Six of these, in three facing pairs, guide printed boards through a placement machine. Boards are 50 to 330 mm long and 1.6 mm thick.

Datum: the rail's middle, the belt's top surface and the face that guides the board's edge.
- A 3.5 × 1 mm belt runs on 30 mm pulleys at ±265, axes 16 mm down. One is on a gear motor (12 mm boss, M3 screws 28 mm apart); the other, on an M5 stud, must shift to tension the belt.
- Rails in line stand at 575 mm pitch; even the shortest board must cross the gap.
- The rail screws to a bar at ±120, 63.4 down.
- Any rail may carry sensors (−190 and 142, 53.4 down), a stop (157.2 and 179.2, 66.4 down) and a clamp (±23.5, 25.4 down). The clamp's 300 mm bar closes across the rail to 2.3 mm above the belt.
- Boards have 7 mm free edges. 1,200 rails a year.

All six rails are alike, with every hole for sensors, stop and clamp, so one program and one stock item serve every place. At 1,200 a year that is worth a few unused holes.

Each is milled from 6061 flat bar, 570 mm long, with an 8 mm web. A 4 mm ledge is left standing to carry the belt between the pulleys, so a board cannot sag. It stays inside the boards' 7 mm free edge.

Between two rails the pulleys are 45 mm apart, and a 50 mm board would dip there. A small ramped lip at each end, 1 mm below the belt's top, catches its edge and lifts it on to the next belt. The guiding face is flared 2 mm over 15 mm at both ends, to lead boards in.

The idler sits in an 11 mm slot for belt tension. The top is cut down over the middle 304 mm, where the clamp bar crosses.

The part in CadQuery (millimetres):

```python
"""Conveyor rail. y = 0 is the face that guides the board; z is the height above the floor, with the belt's top at 898.4."""

import cadquery as cq

SIDES = (-1, 1)


def pair(half, about=0):
    return (about - half, about + half)


CLEAR = {3: 3.4, 4: 4.5, 5: 5.5, 6: 6.6, 8: 9, 10: 11, 12: 13.5}
COUNTERBORE = {3: 6.5, 4: 8, 5: 10, 6: 11, 8: 15, 10: 18}
BOARD_Z = 900
PCB_T = 1.6
BOARD_SIZE = (330, 250)
SECTION_HALF = 285
WEB_T = 8
RAIL_Z = (820, 905)
BELT_TOP, BELT_T, BELT_W, PULLEY_R, PULLEY_X = BOARD_Z - PCB_T, 1, 3.5, 15, 265
PULLEY_AXIS_Z = BELT_TOP - BELT_T - PULLEY_R
# places on the guiding face, as (x, z)
DRIVE_PULLEY, IDLER = ((x, PULLEY_AXIS_Z) for x in (PULLEY_X, -PULLEY_X))
BELT_MOTOR_SCREWS = [(PULLEY_X, z) for z in pair(14, PULLEY_AXIS_Z)]
RAIL_SCREWS = [(x, 835) for x in pair(120)]
STOPPER_X = BOARD_SIZE[0] / 2 + 3.2
STOPPER_SCREWS = [(x, 832) for x in pair(11, STOPPER_X)]
BOARD_SENSOR_HOLES = [(x, 845) for x in (-190, 142)]
FLARE = (15, 2)  # leads the board in at each end of a rail
LIP_RUN, LIP_DROP = 3, 1  # a lip behind each pulley carries a short board over to the next belt
CLAMP_HALF = 150
CLAMP_NOTCH_Z = BOARD_Z + 0.5
CLAMP_SCREWS = [(x, 873) for x in pair(23.5)]

top = BELT_TOP - BELT_T
edge = top - LIP_DROP

# carries the belt
ledge = (
    cq.Workplane("XZ", origin=(0, 0, top - 7 / 2))
    .rect(2 * (PULLEY_X - 20), 7)
    .extrude(-(BELT_W + 0.5))
    .edges("|Y")
    .fillet(2)
)

rail = (
    cq.Workplane("XZ")
    .pushPoints([(0, sum(RAIL_Z) / 2)])
    .rect(2 * SECTION_HALF, RAIL_Z[1] - RAIL_Z[0])
    .extrude(WEB_T)
    .union(ledge)
    .pushPoints([DRIVE_PULLEY])
    .circle(12.5 / 2)
    .cutBlind(WEB_T)
    .pushPoints(BELT_MOTOR_SCREWS)
    .circle(CLEAR[3] / 2)
    .cutBlind(WEB_T)
    .pushPoints(BELT_MOTOR_SCREWS)
    .circle(COUNTERBORE[3] / 2)
    .cutBlind(3.5)
    .pushPoints([IDLER])
    .slot2D(11, 5.5)  # the idler slides here to tension the belt
    .cutBlind(WEB_T)
    .pushPoints(RAIL_SCREWS)
    .circle(CLEAR[5] / 2)
    .cutBlind(WEB_T)
    .pushPoints(STOPPER_SCREWS + BOARD_SENSOR_HOLES + CLAMP_SCREWS)
    .circle(4 / 2)
    .cutBlind(WEB_T)
    .pushPoints([(0, (CLAMP_NOTCH_Z + RAIL_Z[1]) / 2)])
    .rect(2 * (CLAMP_HALF + 2), RAIL_Z[1] - CLAMP_NOTCH_Z)
    .cutBlind(WEB_T)
)

for side in SIDES:
    end, crest, tip = (side * (SECTION_HALF - n * LIP_RUN) for n in range(3))
    flare = (
        cq.Workplane("XY", origin=(0, 0, top))
        .polyline([(end, 0), (end - side * FLARE[0], 0), (end, -FLARE[1])])
        .close()
        .extrude(RAIL_Z[1] - top)
    )
    lip = (
        cq.Workplane("XZ")
        .polyline([(tip, top), (crest, top), (end, edge), (end, edge - LIP_RUN), (crest, edge - LIP_RUN), (tip, edge)])
        .close()
        .extrude(-(BELT_W + 0.5))
    )
    rail = rail.cut(flare).union(lip)

result = rail
```
